Inside a robot's wrist, this shaft brings the last joint's drive forward through another, hollow shaft to a mitre gear. The two turn at different speeds.

Positions are distances back from the gear's apex, in mm.
- Mitre gear: bore 19.96, from 25.5 to 104.5, driven by a key 6 wide and 28 long.
- Needle bearings without inner rings, for a 20 mm shaft: 114 to 134 and 158 to 178. A lip seal at 179 to 183.
- Hollow shaft: bore 21, ending at 440. The shaft must not slide forward out of it.
- Drive tube: internal spline, 22 teeth, module 0.8, pressure angle 20°, bore 17, its mouth at 477, cut 28 deep. The bore opens to 21 over the first 2 mm. It slides on blind at assembly, until the shaft's end is 18 mm inside.
- Torque 25 Nm peak, 60 Nm if the motor stalls; 3,050 rpm.
- Greased spline, oil elsewhere.
- 400 a year.

The needles roll directly on the shaft, so it needs a hard, ground surface over a tough core: 16MnCr5, case-hardened. Drawn bar is already close to size; only the ends are turned.

The shaft is 20 mm across for most of its 469.5 mm, which suits gear, needles and seal and leaves 0.5 mm all round in the hollow shaft. The gear presses on with 0.04 mm of grip over a sunk key.

The rear end has 30 mm of spline, 19.2 mm over the teeth. A 15 mm neck in front of it lets the hob run out. It is the weakest place: 60 Nm gives 16 × 60,000 / (π × 15³) = 91 MPa. The last 4 mm taper to 14 mm, so the end finds the tube unseen. Taper and tube mouth leave 18 − 4 − 2 = 12 mm of full teeth in mesh. They overlap by 1.1 mm in height, so 60 Nm presses them with 60,000 / (8.8 × 22 × 12 × 1.1) = 23 MPa, which is little for steel.

A groove for a retaining clip begins 0.1 mm behind the hollow shaft's end. The clip stops the shaft from moving forward and leaves it free to turn.

The shaft goes through its seal from the front, spline first. At 450, where the neck ends, a plain shoulder would be a square edge 2.5 mm high that would cut the lip. So this shoulder has a smooth 20° taper from 18 to 20 mm across, 2.75 mm long, and the edges of the clip's groove are bevelled by 0.1 mm and stoned round. The spline's teeth would scrape the lip too, which is narrower than the shaft until it is stretched. They must go through under a greased plastic sleeve, 0.2 mm thick and with a tapered nose. At 19.2 + 2 × 0.2 = 19.6 mm across it passes the needles, and it comes off behind the hollow shaft.

The part in FreeCAD (millimetres):

```python
"""Hand inner shaft. z = 0 is the mitre gear's apex; the shaft lies behind it, at negative z."""

import math

import FreeCAD as App
import Part
from FreeCAD import Vector

FOREARM_LENGTH = 1525
LEAD_IN = 0.5
MODULE = 2.5
SIDE_TEETH = 40
IDLER_X = -MODULE * SIDE_TEETH
KEY_WIDTH = 6
KEY_SUNK = 3.5
LONG_KEY = 28
SPLINE_MODULE = 0.8
SPLINE_BACKLASH = 0.05
STUB = 45
STUB_NECK = 15
STUB_CONE = 4
BEND_TUBE_END = 930  # the roots of the tubes' stubs, along the forearm
HAND_TUBE_END = 875
HAND_TUBE_TEETH = 22
CIRCLIP_GROOVE, CIRCLIP_THICK = 19, 1.2  # DIN 471, for a 20 mm shaft
MITRE_NOSE = -25.5


def polar(radius, degrees):
    return radius * math.cos(math.radians(degrees)), radius * math.sin(math.radians(degrees))


def half_gap(radius, module, teeth, backlash):
    """Half the angle between two 20 degree involute teeth, at a radius."""
    pitch, pressure = module * teeth / 2, math.radians(20)
    here = math.acos(min(pitch * math.cos(pressure) / radius, 1))
    return math.degrees(math.pi / 2 / teeth + backlash / 2 / pitch - math.tan(pressure) + pressure + math.tan(here) - here)


def tooth_gap(module, teeth, backlash):
    """One flank of a gap that lies about +x: root, middle, and a point past the tip."""
    pitch = module * teeth / 2
    return [polar(radius, half_gap(radius, module, teeth, backlash)) for radius in (pitch - 1.25 * module, pitch, pitch + 1.2 * module)]


def gap_outline(points, z):
    left, right = ([Vector(u, side * v, z) for u, v in points] for side in (1, -1))
    edges = [
        Part.Arc(*left).toShape(),
        Part.LineSegment(left[2], right[2]).toShape(),
        Part.Arc(*right[::-1]).toShape(),
        Part.LineSegment(right[0], left[0]).toShape(),
    ]
    return Part.Face(Part.Wire(edges))


def key_pocket(across, z, length=LONG_KEY):
    """The room of a keyway, DIN 6885, on a shaft's +x side."""
    x, radius = across / 2 - KEY_SUNK, KEY_WIDTH / 2
    low, high = z - length / 2, z + length / 2
    a, b = Vector(x, -radius, low + radius), Vector(x, radius, low + radius)
    c, d = Vector(x, radius, high - radius), Vector(x, -radius, high - radius)
    edges = [
        Part.Arc(a, Vector(x, 0, low), b).toShape(),
        Part.LineSegment(b, c).toShape(),
        Part.Arc(c, Vector(x, 0, high), d).toShape(),
        Part.LineSegment(d, a).toShape(),
    ]
    return Part.Face(Part.Wire(edges)).extrude(Vector(KEY_SUNK + 1, 0, 0))


HAND_APEX = FOREARM_LENGTH + 2 * IDLER_X
HAND_STUB = HAND_TUBE_END - HAND_APEX

# A splined shaft end, with a neck for the hob and a cone that finds the tube
tip = SPLINE_MODULE * (HAND_TUBE_TEETH + 2)
core = math.floor(SPLINE_MODULE * (HAND_TUBE_TEETH - 2.5))
neck, cone, end = (HAND_STUB - length for length in (STUB_NECK, STUB - STUB_CONE, STUB))

TAPER_START, TAPER_ANGLE, STONED_EDGE = 18, 20, 0.1  # they spare the seal's lip: a taper on the shoulder, and bevels on the edges of the clip's groove
TAPER_END = HAND_STUB + (20 - TAPER_START) / 2 / math.tan(math.radians(TAPER_ANGLE))
GROOVE_FRONT = BEND_TUBE_END - STUB - HAND_APEX - 0.1
GROOVE_REAR = GROOVE_FRONT - (CIRCLIP_THICK + 0.1)

# The turned profile: (radius, z)
profile = [
    (0, end),
    ((core - 1) / 2, end),
    (tip / 2, cone),
    (tip / 2, neck),
    (core / 2, neck),
    (core / 2, HAND_STUB),
    (TAPER_START / 2, HAND_STUB),
    (10, TAPER_END),
    (10, GROOVE_REAR - STONED_EDGE),
    (10 - STONED_EDGE, GROOVE_REAR),
    (CIRCLIP_GROOVE / 2, GROOVE_REAR),
    (CIRCLIP_GROOVE / 2, GROOVE_FRONT),
    (10 - STONED_EDGE, GROOVE_FRONT),
    (10, GROOVE_FRONT + STONED_EDGE),
    (10, MITRE_NOSE - LEAD_IN),
    (10 - LEAD_IN, MITRE_NOSE),
    (0, MITRE_NOSE),
]
points = [Vector(0, radius, z) for radius, z in profile]
shaft = Part.Face(Part.makePolygon(points + points[:1])).revolve(Vector(0, 0, 0), Vector(0, 0, 1), 360)

# Spline teeth
gap = gap_outline(tooth_gap(SPLINE_MODULE, HAND_TUBE_TEETH, SPLINE_BACKLASH), end).extrude(Vector(0, 0, neck - end))
gaps = [gap.rotated(Vector(0, 0, 0), Vector(0, 0, 1), (k + 0.5) * 360 / HAND_TUBE_TEETH) for k in range(HAND_TUBE_TEETH)]
shaft = shaft.cut(gaps)

shaft = shaft.cut(key_pocket(20, MITRE_NOSE - 20))

result = shaft.removeSplitter()
Part.show(result)
```
